- In a carton gripper, this part carries one jaw's air cylinder and its two guide bushes, across two parallel beams.
- Datum: the cylinder's axis; x across the beams, y away from the robot.
- Beams: steel tubes 60 mm square, centred on x = ±80, from y = −103 to −43.
- Cylinder: body 75 mm square on the inner side, collar 45 mm, four M8 threads on a 56.5 mm square.
- Guide bushes at x = ±76, y = 0: body 45 mm, entering from the outer side; flange 58 mm square, with four M6 screws on a 60 mm circle.
- Cylinder and bushes must be free to find the jaw's line before they are tightened.
- Load: 1,870 N along the cylinder; in an emergency stop each bush tilts with 127 N m.
- Yearly quantity 1,500.

Everything here mounts on a flat face, the cylinder on the inner one and the bushes on the outer one, so I take a laser-cut plate of mild steel, which welds to the beams. It is T-shaped. A stem 100 mm wide fills the gap between the beams, and wings 220 mm wide rest on their front faces, which gives long weld seams.

The 15 mm thickness comes from the section through the three large holes. Only 220 − 48 − 2 × 45.4 = 81 mm of width is left there, or 81 × 15² / 6 = 3,050 mm³. If the whole 254 N m passed through it, the stress would be 83 MPa, about a third of the yield point.

The collar has 1.5 mm of room all round and the bushes 0.2 mm, so both settle on the jaw's line. The M8 holes are clear, and the bushes' M6 are tapped through. These screw holes are drilled after welding, which would pull them out of place.

CAD program (CadQuery, mm):

```python
"""Cross plate. The cylinder's axis is the origin. Collar and bushes have room, so that they find the line of the jaw before their screws are tightened."""

import math
import cadquery as cq


def polar(radius, angle):
    return radius * math.cos(math.radians(angle)), radius * math.sin(math.radians(angle))


def corners_of(x, y):
    return [(x, y), (-x, y), (-x, -y), (x, -y)]


BEAM_SIDE, BEAM_AT, BEAM_BACK = 60, 80, 50 + 15
BEAM_FRONT = BEAM_BACK + BEAM_SIDE
CROSS_PLATE_T = 15
GUIDE_BAR_AT = 76
SLIDERS = [(GUIDE_BAR_AT, 0), (-GUIDE_BAR_AT, 0)]
CYLINDER_Z = 168
CLAMP_WIDE, CLAMP_COLLAR, CLAMP_SQUARE = 75, 45, 56.5
SLIDER_D, SLIDER_FLANGE = 45, 58  # linear bush with a square flange, 25 mm
SLIDER_SCREWS = [polar(60 / 2, 45 + 90 * k) for k in range(4)]
CLEARANCE_M8 = 9
TAP_M6 = 6

stem, half, flange = BEAM_AT - BEAM_SIDE / 2, BEAM_AT + BEAM_SIDE / 2, SLIDER_FLANGE / 2
foot, shoulder = BEAM_BACK - CYLINDER_Z, BEAM_FRONT - CYLINDER_Z
right = [(stem, foot), (stem, shoulder), (half, shoulder), (half, flange), (CLAMP_WIDE / 2, CLAMP_WIDE / 2)]

# Blank
part = (
    cq.Workplane("XY")
    .polyline(right + [(-x, y) for x, y in right[::-1]])
    .close()
    .extrude(CROSS_PLATE_T)
)
part = part.edges("|Z").filter(lambda e: e.Center().y > 0).fillet(6)
part = part.edges("|Z").filter(lambda e: abs(e.Center().y - shoulder) < 0.1).fillet(2)
part = part.edges("|Z").filter(lambda e: abs(e.Center().y - foot) < 0.1).fillet(4)

# Collar and linear bushes
part = part.faces(">Z").workplane(origin=(0, 0, 0)).hole(CLAMP_COLLAR + 3)
part = part.faces(">Z").workplane(origin=(0, 0, 0)).pushPoints(SLIDERS).hole(SLIDER_D + 0.4)

# Cylinder's screws
part = (
    part.faces(">Z")
    .workplane(origin=(0, 0, 0))
    .pushPoints(corners_of(CLAMP_SQUARE / 2, CLAMP_SQUARE / 2))
    .hole(CLEARANCE_M8)
)

# Linear bushes' screws
part = (
    part.faces(">Z")
    .workplane(origin=(0, 0, 0))
    .pushPoints([(x + dx, y + dy) for x, y in SLIDERS for dx, dy in SLIDER_SCREWS])
    .hole(TAP_M6)
)

result = part
```
